We need a small support that holds a still camera's cradle above the arm boom of a demonstration rover. One a year.

The boom is a level 40 mm square aluminium tube with 2 mm walls; take its top face as the datum. The cradle is 3 mm sheet with its underside 15 mm above that face. It has two countersunk holes for M3 x 10 screws, 22 mm apart along the boom's centreline.

A plate stands across the boom 28 mm behind the midpoint of those holes. The camera's own tripod screw hangs below the cradle, and its head begins 30 mm to one side of the centreline.

Camera and cradle weigh about 0.5 kg; allow jolts of 3 g. It stays outdoors in dry weather and need never come off the boom.

The load is only 0.5 × 9.81 × 3 = 15 N, so threads and joint decide the shape. The support never comes off, so I weld it to the boom. That calls for a weldable alloy like the tube's, and I take 6061.

A solid block is simplest: 40 x 15 mm flat bar, sawn 30 mm long, so the bar's thickness gives the 15 mm height without machining. Across the boom it is 30 mm wide, which leaves a 5 mm ledge on each side for the weld. Along the boom it is 40 mm, so each screw has 9 mm of metal beyond its centre, and the plate behind stays 8 mm clear.

The two M3 holes are tapped 9 mm deep. The screws reach 7 mm into them, and the drill stops 4.5 mm above the boom.

CAD program (FreeCAD, mm):

```python
"""Camera riser."""

import FreeCAD as App
import Part
from FreeCAD import Vector

STILL = (-120, -211, 428)
PLATE_TOP = 370
BOOM = 40
CRADLE_T, CRADLE_SCREWS = 3, (-198, -220)
PITCH = {1.6: 0.35, 2: 0.4, 2.5: 0.45, 3: 0.5, 4: 0.7, 5: 0.8, 6: 1}


def drill(shape, places, d, depth):
    return shape.cut([Part.makeCylinder(d / 2, depth, place, Vector(0, 0, -1)) for place in places])


def tap_blind(shape, places, d, depth):
    shape = drill(shape, places, d, depth)
    return drill(shape, places, round(d - PITCH[d], 1), depth + 3 * PITCH[d])


RISER, RISER_H = (30, 40), STILL[2] - CRADLE_T - PLATE_TOP - BOOM

p = Part.makeBox(*RISER, RISER_H, Vector(-RISER[0] / 2, -RISER[1] / 2, 0))
p = tap_blind(p, [Vector(0, y - sum(CRADLE_SCREWS) / 2, RISER_H) for y in CRADLE_SCREWS], 3, 9)

result = p
Part.show(result)
```
